The stern of a floating pool robot needs a closing panel that also carries the power slider and charging socket. Datum: x from the centreline, y forward, z up from the floor.

The given hull surface lies near y -244. The panel meets the chassis at z 110, the deck at z 195 and the hull sides about 150 out. Chassis lugs face aft at y -223, x ±118, with 3.3 mm holes at z 172 and 6.2 mm holes at z 144, where their draft of 0.52 degrees a side brings the face to y -223.25. Deck tongues, 9 x 1.6, hang at (±106, -222.5), z 183.

The slider's knob, 40.7 x 13.5, moves 14 sideways about x 0, z 124, and ends at y -249.2. Its 80 x 18 flange slides behind the panel, with its face at y -241.4. Its guide is screwed on from inside at (±56, -233.5, 122).

The socket has an M12 thread at (64, 147) with its flange seat at y -247. Its 16 mm cap ends at y -251.1, and the cap's 2.5 mm tether pin sits 11 inboard.

Add a place for a 72 x 28 label. Sun, chlorine; it backs into walls. 20,000 a year.

ASA stands the sun, and the 2.5 mm wall follows the hull surface. A raised band brings the middle out to y -248.5, which gives the socket and its cap a flat, recessed seat.

Two pads, 54 x 42 mm, stand 3 mm further out, at y -251.5. When the boat backs into a flat wall they touch before the cap at -251.1 and the knob at -249.2.

The slot is 55 x 14 mm: 40.7 mm of knob, 14 mm of travel and 0.3 mm of play. Its ends are therefore the slider's stops.

Two screws at z 172 hold the panel. The lower lug holes take 6 mm dowels moulded on the panel, which find its place and save two screws. They are hollow, to avoid thick plastic. Slotted shelves take the deck's tongues and keep the seam flush; a slide forms the slots.

The label's place is a 73 x 29 mm recess, 0.5 mm deep. It is a rectangle with corners of only 1 mm radius, so that a square-cornered label lies flat in it. With the full curve of the pads' outline, the label's corners would overlap the rim by about 4 mm, and peel.

The part in CadQuery (millimetres):

```python
"""Rear panel."""

import math
import cadquery as cq

SIDES = (1, -1)  # starboard, port
Y, Z = cq.Vector(0, 1, 0), cq.Vector(0, 0, 1)
WALL = 2.5
SEAM, TUCK = 0.2, 1.4  # half the gap between two panels; how far a panel's inner face stops short of it
RIB_DRAFT = 0.6
BOSS = 6.5
PILOT = 2.3
WATERLINES = {
    10: [(0, -206), (60, -206), (160, -205), (186, -203), (198, -193), (209, -167), (208, -132), (208, -41), (202, 42), (188, 122), (180, 155), (174, 172), (169, 180), (165, 185), (160, 188), (150, 193), (57, 201), (0, 201)],
    20: [(0, -228), (60, -228), (164, -228), (184, -229), (204, -219), (217, -182), (215, -132), (214, -41), (207, 42), (195, 127), (185, 166), (177, 187), (172, 194), (165, 199), (158, 203), (147, 207), (58, 215), (0, 215)],
    36: [(0, -239), (60, -239), (165, -239), (180, -239), (210, -228), (222, -193), (224, -131), (225, -41), (218, 42), (207, 130), (195, 178), (183, 202), (172, 214), (163, 220), (152, 223), (140, 227), (59, 235), (0, 235)],
    56: [(0, -242), (60, -242), (163, -243), (177, -243), (213, -231), (224, -195), (229, -130), (231, -41), (225, 42), (217, 132), (201, 181), (188, 207), (172, 220), (159, 228), (145, 231), (133, 235), (60, 241), (0, 243)],
    80: [(0, -244), (61, -244), (157, -243), (175, -242), (205, -228), (220, -195), (225, -130), (227, -41), (223, 43), (212, 132), (198, 181), (181, 209), (164, 224), (151, 235), (138, 238), (124, 243), (62, 250), (0, 251)],
    100: [(0, -246), (64, -244), (138, -242), (159, -241), (187, -225), (206, -193), (209, -130), (210, -41), (206, 43), (195, 132), (180, 180), (166, 209), (154, 226), (145, 238), (135, 244), (119, 248), (63, 254), (0, 258)],
    120: [(0, -246), (66, -244), (125, -242), (148, -242), (176, -223), (186, -188), (190, -131), (190, -41), (187, 42), (178, 131), (167, 179), (154, 208), (145, 227), (138, 241), (131, 247), (112, 252), (64, 260), (0, 263)],
    140: [(0, -245), (64, -244), (133, -240), (156, -230), (172, -219), (186, -181), (190, -132), (190, -40), (186, 42), (178, 131), (170, 180), (163, 213), (157, 231), (142, 240), (127, 248), (111, 255), (65, 263), (0, 266)],
    158: [(0, -243), (64, -242), (135, -239), (158, -228), (173, -216), (186, -178), (190, -133), (190, -40), (185, 42), (179, 132), (176, 180), (173, 216), (169, 236), (147, 239), (124, 249), (109, 257), (65, 265), (0, 267)],
    176: [(0, -240), (65, -240), (130, -237), (154, -229), (173, -214), (185, -175), (188, -133), (188, -40), (183, 42), (177, 132), (167, 181), (161, 215), (155, 232), (138, 239), (124, 246), (107, 253), (65, 261), (0, 264)],
}
DECK_SEAM = [(0, -236, 195), (66, -236, 195), (122, -232, 195), (147, -225, 194.5), (168, -207, 193.5), (177, -168, 192), (180, -132, 191), (181, -40, 190), (179, 43, 190),
             (173, 132, 189), (159, 182, 187.5), (147, 210, 186.5), (139, 225, 186), (130, 234, 185.5), (122, 241, 185.5), (104, 249, 185.5), (65, 256, 185.5), (0, 260, 185.5)]
STERN_SEAM = 3
STERN_LINE, TOP_LINE = 5.5, 10  # rows at which the rear panel begins and the deck begins
BAND_OUTLINE = [(0, 190.5), (60, 190.5), (115, 189), (142, 184), (151, 168), (151, 146), (142, 127), (118, 123), (85, 123), (66, 126), (54, 134), (42, 138), (20, 138), (0, 138)]
BAND_Y, PAD_X, PAD_Z, PAD_W, PAD_H, PAD_T = -248.5, 112, 156.5, 54, 42, 3
LABEL_W, LABEL_H, LABEL_Z = 73, 29, 163.5
SLOT_W = 55
SLOT_H = 14
SLOT_Z = 124
SLIDER_Y = -241.5
GUIDE_X, GUIDE_Y = 56, -233.5
SOCKET_X, SOCKET_Z, SOCKET_Y, CAP_D, TETHER = 64, 147, -247, 16, 9
SOCKET_THREAD = 12
TAB_Z = 183
STERN_TAB = (106, -222.5)
TONGUE_W, TONGUE_T = 9, 1.6
STERN_LUG, STERN_DOWEL_Z, DOWEL_D = (118, -220, 172), 144, 6  # the lug's place is where the screw's head bears, on its forward face
LUG_T = 3.0


def blend(points, t):
    """The point at t on the uniform cubic B-spline that these points control; t counts points."""
    k = min(max(math.floor(t), 0), len(points) - 2)
    f, b, c = t - k, points[k], points[k + 1]
    a = points[k - 1] if k else [2 * p - q for p, q in zip(b, c)]
    d = points[k + 2] if k + 2 < len(points) else [2 * q - p for p, q in zip(b, c)]
    w = ((1 - f) ** 3, 3 * f**3 - 6 * f * f + 4, -3 * f**3 + 3 * f * f + 3 * f + 1, f**3)
    return tuple((w[0] * p + w[1] * q + w[2] * r + w[3] * s) / 6 for p, q, r, s in zip(a, b, c, d))


def flip(p):
    return (-p[0], *p[1:])


def ring(half, t):
    """The same on a closed curve that is symmetric about x = 0, of which one half is given."""
    last = len(half) - 1
    if not 0 <= t <= last:
        return flip(ring(half, -t if t < 0 else 2 * last - t))
    return blend([flip(half[1]), *half, flip(half[-2])], t + 1)


def steps(a, b, n):
    return [a + (b - a) * k / n for k in range(n + 1)]


def outline(half, grow=0.0, per=4):
    """Points all round a symmetric outline, moved outward by grow."""
    last, points = len(half) - 1, []
    way = 1 if half[0][1] < half[-1][1] else -1
    for t in steps(-last, last, 2 * last * per)[:-1]:
        (x0, y0), (x, y), (x1, y1) = (ring(half, t + e) for e in (-0.01, 0, 0.01))
        k = way * grow / math.hypot(x1 - x0, y1 - y0)
        points.append((x + k * (y1 - y0), y - k * (x1 - x0)))
    return points


def spline(points, closed=False):
    edge = cq.Edge.makeSpline(points, periodic=closed, parameters=list(range(len(points) + closed)))
    return cq.Wire.assembleEdges([edge])


def skin_column(u):
    return [(*ring(line, u), z) for z, line in WATERLINES.items()] + [ring(DECK_SEAM, u)]


def skin(u, v):
    """The outside of the hull: u runs from stern to bow, v from the keel up to the deck."""
    return blend(skin_column(u), v)


def net(surface, us, vs, depth=0.0, trim=(0, 0, 0, 0)):
    """Rows of points at depth under a surface; trim keeps them in from its four borders."""
    def rates(u, v, e=1e-3):
        return [(cq.Vector(surface(u + p, v + q)) - cq.Vector(surface(u - p, v - q))) * (0.5 / e) for p, q in ((e, 0), (0, e))]

    rows = []
    for j, v in enumerate(vs):
        rows.append([])
        for i, u in enumerate(us):
            du, dv = rates(u, v)
            s, t = i / (len(us) - 1), j / (len(vs) - 1)
            normal = du.cross(dv).normalized()
            shift = dv.cross(normal).normalized() * (trim[0] * (1 - s) ** 6 - trim[1] * s**6) + normal.cross(du).normalized() * (trim[2] * (1 - t) ** 6 - trim[3] * t**6)
            rows[-1].append(cq.Vector(surface(u, v)) + shift - normal * depth)
    return rows


def sheet(rows):
    return cq.Solid.makeLoft([spline(row) for row in rows]).Faces()[0]


def border(face, a, b):
    """The edge of a face that runs between two of its corners."""
    return min(face.Edges(), key=lambda e: min((e.startPoint() - p).Length + (e.endPoint() - q).Length for p, q in ((a, b), (b, a))))


def panel(outer, inner):
    """The wall between two nets."""
    faces = [sheet(outer), sheet(inner)]
    for (i, j), (k, m) in (((0, 0), (0, -1)), ((-1, 0), (-1, -1)), ((0, 0), (-1, 0)), ((0, -1), (-1, -1))):
        faces.append(cq.Face.makeRuledSurface(*(border(f, rows[i][j], rows[k][m]) for f, rows in zip(faces[:2], (outer, inner)))))
    return cq.Solid.makeSolid(cq.Shell.makeShell(faces))


def lean(length, draft):
    return length * math.tan(math.radians(draft))


def bore(at, d, length, way):
    return cq.Solid.makeCylinder(d / 2, length, cq.Vector(at), way)


def cone(at, d, length, way, draft=RIB_DRAFT):
    """d across at the start, and widening along its way by the draft."""
    return cq.Solid.makeCone(d / 2, d / 2 + lean(length, draft), length, cq.Vector(at), way)


def pilot(at, way, depth=10.0, d=PILOT):
    """The hole for a thread-forming screw, with its lead-in."""
    return cone(at, d + 0.1, depth, way, -RIB_DRAFT).fuse(cq.Solid.makeCone(d / 2 + 0.4, d / 2, 0.4, cq.Vector(at), way))


def rounded(where, w, h, r):
    wire = cq.Wire.makePolygon([cq.Vector(x * w / 2, y * h / 2, 0) for x, y in ((-1, -1), (1, -1), (1, 1), (-1, 1))], close=True)
    if r > 0:
        wire = wire.fillet2D(min(r, w / 2 - 0.05, h / 2 - 0.05), wire.Vertices())
    return wire.moved(where)


def taper(at, w, h, r, length, way=Z, draft=RIB_DRAFT):
    """A rounded bar, w by h at the start, that widens along its way by the draft."""
    g, start = lean(length, draft), cq.Location(cq.Plane(at, (1, 0, 0), way))
    end = start * cq.Location(cq.Vector(0, 0, length))
    return cq.Solid.makeLoft([rounded(start, w, h, r), rounded(end, w + 2 * g, h + 2 * g, max(r + g, 0.2) if r else 0)], True)


def cushion(half, profile, x=0.0):
    """A raised field on the stern: its outline (x, z) lofted through the profile (grow, y)."""
    levels = [blend(profile, t) for t in steps(0, len(profile) - 1, 3 * (len(profile) - 1))]
    return cq.Solid.makeLoft([spline([cq.Vector(x + a, y, b) for a, b in outline(half, grow)], True) for grow, y in levels])


def squircle(w, h, z):
    """Half of a full, round-cornered outline about the height z."""
    return [(w * a, z + h * b) for a, b in ((0, 0.51), (0.26, 0.5), (0.47, 0.44), (0.505, 0.18), (0.505, -0.18), (0.47, -0.44), (0.26, -0.5), (0, -0.51))]


def both(*shapes):
    """Starboard features together with their port twins."""
    return [*shapes, *(s.mirror("YZ") for s in shapes)]


def clipped(shapes, room):
    return [s for shape in shapes for s in shape.intersect(room).Solids()]


def group(shapes):
    return cq.Workplane("XY").newObject(shapes)


def tab(x, y, way, length):
    """A shelf under the deck's seam that runs out that way into its panel."""
    return taper(cq.Vector(x, y, TAB_Z) - way * (TONGUE_W / 2 + 3), 16, 1.6, 0.5, length, way, 0.52)


def tab_slot(x, y):
    """Close on the tongue across the seam, and loose along it."""
    return taper((x, y, TAB_Z - 2), TONGUE_T + 3, TONGUE_W + 0.4, 0, 70, Z, 0.52)


def stern_net(depth=0.0, trim=SEAM):
    return net(skin, steps(-STERN_SEAM, STERN_SEAM, 36), steps(STERN_LINE, TOP_LINE, 18), depth, (trim,) * 4)


def lug_lean(z):
    """How much a stern lug has thickened on each side at that height."""
    return lean(STERN_LUG[2] - z, 0.52)


def lathe(points, at):
    """A solid of revolution about y from its half section (radius, place along the axis)."""
    return cq.Workplane("XY", origin=at).polyline(points).close().revolve(360, (0, 0, 0), (0, 1, 0)).val()


middle = sheet(stern_net(WALL / 2, 0.6))
outside, inside = cq.Solid.extrudeLinear(middle, Y * -40), cq.Solid.extrudeLinear(middle, Y * 40)
pad, face = squircle(PAD_W, PAD_H, PAD_Z), BAND_Y + WALL

part = (
    cq.Workplane(obj=panel(stern_net(), stern_net(WALL, TUCK)))
    .union(group(clipped([cushion(BAND_OUTLINE, [(2.2, -222), (1.6, -229), (1, -236), (0.3, -243), (-1, BAND_Y + 1), (-5, BAND_Y)])], outside)))
    .union(group([cushion(pad, [(0.3, BAND_Y + 1), (0.1, BAND_Y - 0.8), (-0.3, BAND_Y - PAD_T + 0.4), (-2, BAND_Y - PAD_T)], s * PAD_X) for s in SIDES]))
    .cut(group([cushion(BAND_OUTLINE, [(-0.2, -218), (-0.9, -228), (-1.5, -236), (-2.2, -242), (-3.2, face + 0.7), (-6, face)])]))
    .cut(group([cushion(pad, [(-2.1, face + 1), (-2.3, face - 1), (-2.6, face - PAD_T)], s * PAD_X) for s in SIDES]))
    .cut(group([taper((0, BAND_Y + 0.5, LABEL_Z), LABEL_W, LABEL_H, 1, 3, -Y)]))  # takes a square-cornered label
)

# the slider's slot and land, and the socket's seat
part = (
    part.union(group(clipped([taper((0, SLIDER_Y, SLOT_Z), SLOT_W + 4, SLOT_H + 4, SLOT_H / 2 + 1.9, 6, -Y)], inside)))
    .cut(group([taper((0, SLIDER_Y + 1, SLOT_Z), SLOT_W, SLOT_H, SLOT_H / 2 - 0.1, 9, -Y)]))
    .union(group([bore((SOCKET_X, face - 0.5, SOCKET_Z), CAP_D + 2.6, 2, Y)]))
    .cut(group([
        bore((SOCKET_X, SOCKET_Y, SOCKET_Z), CAP_D + 0.6, 3, -Y),
        bore((SOCKET_X, face + 3, SOCKET_Z), SOCKET_THREAD + 0.2, 6, -Y),
        bore((SOCKET_X - TETHER - 2, face + 3, SOCKET_Z), 2.5, 8, -Y),
    ]))
)

# bosses, of which the two at z 144 end in hollow dowels, and tabs
mounts = [(s * STERN_LUG[0], STERN_LUG[1] - LUG_T - lug_lean(z), z) for z in (STERN_LUG[2], STERN_DOWEL_Z) for s in SIDES]
guide = [(s * GUIDE_X, GUIDE_Y, SLOT_Z - 2) for s in SIDES]
dowel = [(0, -1), (DOWEL_D / 2, -1), (DOWEL_D / 2 - 0.05, 4), (DOWEL_D / 2 - 0.5, 5), (0, 5)]
part = (
    part.union(group(
        [cone(at, BOSS if at[2] > STERN_DOWEL_Z else DOWEL_D + 2, at[1] - face + PAD_T + 1, -Y) for at in mounts]
        + clipped([cone(at, BOSS, 14, -Y) for at in guide], inside)
    ))
    .union(group([lathe(dowel, at) for at in mounts[2:]]))
    .union(group(both(tab(*STERN_TAB, -Y, STERN_TAB[1] + TONGUE_W / 2 + 3 - face + 1))))
    .cut(group([pilot(at, -Y, at[1] - face + PAD_T) for at in mounts[:2]] + [pilot(at, -Y, 8.8) for at in guide]))
    .cut(group([cone((x, face - PAD_T, z), 3, y - face + PAD_T + 6, Y) for x, y, z in mounts[2:]]))
)

result = part.cut(group(both(tab_slot(*STERN_TAB))))
```
